- Purpose: a plastic guard round a robot vacuum's brush hangs close to the floor. This part should meet door sills and ridges before the guard does, and slide over them without scratching.
- Datum: the flat plastic seat that it goes on, facing down, 6 mm above a level floor. The guard's lowest face around it is 0.5 mm below the seat.
- Room: 11 mm front to back, between a rubber strip and the notch round a latch. Sideways there is more than 16 mm.
- It must stay clear of a level hard floor by at least 2 mm, also when the guard tilts down, by 1.3 mm at the pad's middle and 1.5 mm at its front edge.
- Load: the brush module's weight, about 2.5 N, shared by two; brief rubbing at 0.3 m/s.
- 300,000 a year.

Something soft has to stand proud of the guard and rub lightly. Felt slides on wood and tile without marking them. Self-adhesive sheet needs only a steel-rule die, so there is no moulded part and no fastener.

The thickness follows from the gaps. At 2 mm the felt stands 1.5 mm below the guard's face around it, so it touches first. It leaves 4 mm to a level floor, or 2.5 mm under its front edge with the guard fully down.

In plan it is 14.5 x 9 mm. That leaves about 1 mm to the strip and to the notch for placing by hand, and gives the adhesive some 130 mm² against a rubbing force of a newton or so. The corners are rounded by 0.8 mm, so that a sill does not start to peel them.

CAD program (FreeCAD, mm):

```python
"""Felt pad. The face at z = 0 rubs; the one at z = 2 is stuck to the seat."""

import FreeCAD as App
import Part
from FreeCAD import Vector

FELT_T = 2


def patch(at, length, width, radius=0):
    corner = Vector(at[0] - length / 2, at[1] - width / 2, 0)
    solid = Part.makeBox(length, width, FELT_T, corner)
    if radius:
        upright = [e for e in solid.Edges if e.BoundBox.ZLength > FELT_T / 2]
        solid = solid.makeFillet(radius, upright)
    return solid


result = patch((0, 0), 14.5, 9, 0.8)
Part.show(result)
```
